This is the left wall of a model forklift, and it gives the truck its cab outline. It joins the cross plates and carries the front axle. Datum: x rearward from the front axle, z up from the table.

- Front axle: a 2 mm shaft turning at (0, 21).
- Drive shaft: 2 mm, at (75, 21), held elsewhere to within 0.4 mm. It must run clear, yet be caught if the truck is pressed down.
- Sprung tabs 9.65 long over their fingers, for slots of 9.5, and 3 thick: undersides at z = 6.25 for x = 6 and 75, and at z = 32.75 for x = 31 and 75.
- Upright sprung tabs 3 × 12.15, for slots of 12, at x = −8 and 88.5, centred at z = 21.
- Roof: a solid tab 14.65 long and 3 thick at x = 40.5, top at z = 82.5, bringing 25 N. It is pressed in last, from above.
- A switch at x = 77, z = 55 to 58 must stay within reach.
- A load guard, wider than the truck's body, has its rear face at x = −21. Keep 3 mm off the table.
- Hand assembly without glue. 20,000 a year.

One laser-cut plywood plate, 3 mm thick, gives outline, window, slots and axle holes in a single pass. The door is only a scored line 0.3 mm deep.

The front hole is 2.5 mm and serves as the bearing. The rear one is 3 mm: with 0.5 mm all round it clears a shaft that sits 0.4 mm off, and touches it only under a hand's push.

The roof's tab is solid, so the spring is here. Slits beside the notch leave two fingers about 2 mm thick that grip the tab by 0.15 mm. Below the notch a rail 6 mm deep, and 4.5 mm at the slits, spans the window. With 25 N spread over the notch it sees about 4 MPa.

The cab ends at x = 58, and the tail behind it slopes down to about z = 44 at the switch, which leaves the knob open to a finger.

The lower edge is 4.5 mm off the table. That leaves 1.75 mm under the lowest slots, one of the plate's thinnest places.

The model, in CadQuery:

```python
"""Left side, lying flat: x is the brief's x, y is the brief's z, and the outer face is at z = T."""

import cadquery as cq

T = 3  # sheet thickness, and width of every slot; set to each batch of sheet as measured
SHORT_TAB, MID_TAB, LONG_TAB = 9.5, 12, 14.5  # slot lengths
TAB_LEAD, TAB_LEAD_L = 0.3, 1  # lead-in from tip to crown, 17 degrees
TAB_WAIST = 0.5  # from crown to root a finger falls back, clear of the roof's tab
FINGER = 2.3  # from the end of a tab or notch to its relief slit
SLIT = 0.4
SLIT_DEPTH = 4.5
CORNER_R = 2
SCORE_W, SCORE_DEPTH = 0.3, 0.3  # door seam
WHEEL_R = 21
WHEELBASE = 75
AXLE_Z = WHEEL_R
AXLE_HOLE = 2.5  # in the sides: bears the front axle
SHAFT_HOLE = 3  # in the sides: clears the drive shaft, which is held elsewhere, and backs it up under a hand's push
GEARBOX_H = 22.5
PAD_T = 0.5
SILL_Z, SILL_CHAMFER = 4.5, 4
NOSE_X, NOSE_Z = -18.5, 32.5
COWL_X, COWL_Z = -6, 42
SCREEN_FOOT_X, SCREEN_TOP_X = 6.5, 24
CAB_REAR_X, ROOF_Z = 58, 82.5
BELT_Z, HOOD_X = 47, 66
TAIL_X, TAIL_Z = 92.5, 40.5
WINDOW_FRONT_X, WINDOW_TOP_X, WINDOW_REAR_X, WINDOW_TOP_Z = 16, 29.5, 48.5, 73.5
WINDOW_STEP_X, WINDOW_STEP_RUN = 31, 2.5
DOOR_FRONT_X, DOOR_TOP_X, DOOR_REAR_X, DOOR_HEEL_X = 13, 27.5, 52, 46
DOOR_SILL_Z, DOOR_TOP_Z, DOOR_ARCH_Z, DOOR_HEEL_Z = 11.5, 77, 40, 21
ROOF_X = 40.5
REAR_PLATE_X = 87
DECK_Z = AXLE_Z + GEARBOX_H / 2 + PAD_T  # underside; it rests on the gearbox through a tape pad
DECK_TABS_X = (31, WHEELBASE)
FLOOR_GAP = 0.5  # under the gearbox
FLOOR_TOP_Z = AXLE_Z - GEARBOX_H / 2 - FLOOR_GAP
FLOOR_Z = FLOOR_TOP_Z - T
FLOOR_TABS_X = (6, WHEELBASE)
MAST_X = -6.5
FRONT_PLATE_X = MAST_X - T


def finger_flank(crown_x, outward, waist=TAB_WAIST):
    """A finger's working edge, from its root on y = 0 over its crown to its tip; it bulges toward outward (+1 or -1)."""
    crown = cq.Vector(crown_x, T - TAB_LEAD_L, 0)
    root = cq.Vector(crown_x - outward * waist, 0, 0)
    tip = cq.Vector(crown_x - outward * TAB_LEAD, T, 0)
    return [
        cq.Edge.makeTangentArc(crown, cq.Vector(0, -1, 0), root),
        cq.Edge.makeTangentArc(crown, cq.Vector(0, 1, 0), tip),
    ]


def roof_notch():
    """Stands on y = 0 between two fingers, whose lead-ins flare its mouth."""
    left, right = [finger_flank(side * LONG_TAB / 2, -side) for side in (-1, 1)]
    foot, mouth = [cq.Edge.makeLine(a.endPoint(), b.endPoint()) for a, b in zip(left, right)]
    face = cq.Wire.assembleEdges([*left, mouth, right[1], right[0], foot])
    slits = (
        cq.Workplane("XY")
        .center(0, T - SLIT_DEPTH / 2)
        .rarray(LONG_TAB + 2 * FINGER, 1, 2, 1)
        .rect(SLIT, SLIT_DEPTH)
        .extrude(T)
    )
    return cq.Workplane("XY").newObject([face]).toPending().extrude(T).union(slits)


def door_seam():
    """The door's outline, with the arch over the rear wheel."""
    door = (
        cq.Workplane("XY", origin=(0, 0, T - SCORE_DEPTH))
        .moveTo(DOOR_REAR_X, DOOR_ARCH_Z)
        .lineTo(DOOR_REAR_X, DOOR_TOP_Z)
        .lineTo(DOOR_TOP_X, DOOR_TOP_Z)
        .lineTo(DOOR_FRONT_X, COWL_Z)
        .lineTo(DOOR_FRONT_X, DOOR_SILL_Z)
        .lineTo(DOOR_HEEL_X, DOOR_SILL_Z)
        .lineTo(DOOR_HEEL_X, DOOR_HEEL_Z)
        .tangentArcPoint((DOOR_REAR_X, DOOR_ARCH_Z), relative=False)
        .close()
    )
    return door.val().fillet2D(CORNER_R, door.vertices(">Y or (<X and <Y)").vals())


outline = [(NOSE_X + SILL_CHAMFER, SILL_Z), (TAIL_X - SILL_CHAMFER, SILL_Z), (TAIL_X, SILL_Z + SILL_CHAMFER),
           (TAIL_X, TAIL_Z), (HOOD_X, BELT_Z), (CAB_REAR_X, BELT_Z), (CAB_REAR_X, ROOF_Z), (SCREEN_TOP_X, ROOF_Z),
           (SCREEN_FOOT_X, COWL_Z), (COWL_X, COWL_Z), (NOSE_X, NOSE_Z),
           (NOSE_X, SILL_Z + SILL_CHAMFER)]  # foot of the nose
window = (
    cq.Workplane("XY")
    .polyline([(WINDOW_FRONT_X, COWL_Z), (WINDOW_STEP_X, COWL_Z), (WINDOW_STEP_X + WINDOW_STEP_RUN, BELT_Z),
               (WINDOW_REAR_X, BELT_Z), (WINDOW_REAR_X, WINDOW_TOP_Z), (WINDOW_TOP_X, WINDOW_TOP_Z)])
    .close()
    .extrude(T)
    .edges("|Z")
    .fillet(CORNER_R)
)
door = door_seam()
seam = (
    cq.Workplane("XY", origin=(0, 0, T - SCORE_DEPTH))
    .newObject([*door.offset2D(SCORE_W / 2), *door.offset2D(-SCORE_W / 2)])
    .toPending()
    .extrude(SCORE_DEPTH)
)
side = (
    cq.Workplane("XY")
    .polyline(outline)
    .close()
    .extrude(T)
    .edges("|Z")
    .fillet(CORNER_R)
    .cut(window)
    .cut(roof_notch().translate((ROOF_X, ROOF_Z - T, 0)))
    .pushPoints([(x, DECK_Z + T / 2) for x in DECK_TABS_X] + [(x, FLOOR_Z + T / 2) for x in FLOOR_TABS_X])
    .rect(SHORT_TAB, T)
    .cutBlind(T)
    .pushPoints([(FRONT_PLATE_X + T / 2, AXLE_Z), (REAR_PLATE_X + T / 2, AXLE_Z)])
    .rect(T, MID_TAB)
    .cutBlind(T)
    .pushPoints([(0, AXLE_Z)])
    .circle(AXLE_HOLE / 2)
    .cutBlind(T)
    .pushPoints([(WHEELBASE, AXLE_Z)])
    .circle(SHAFT_HOLE / 2)
    .cutBlind(T)
    .cut(seam)
)

result = side
```
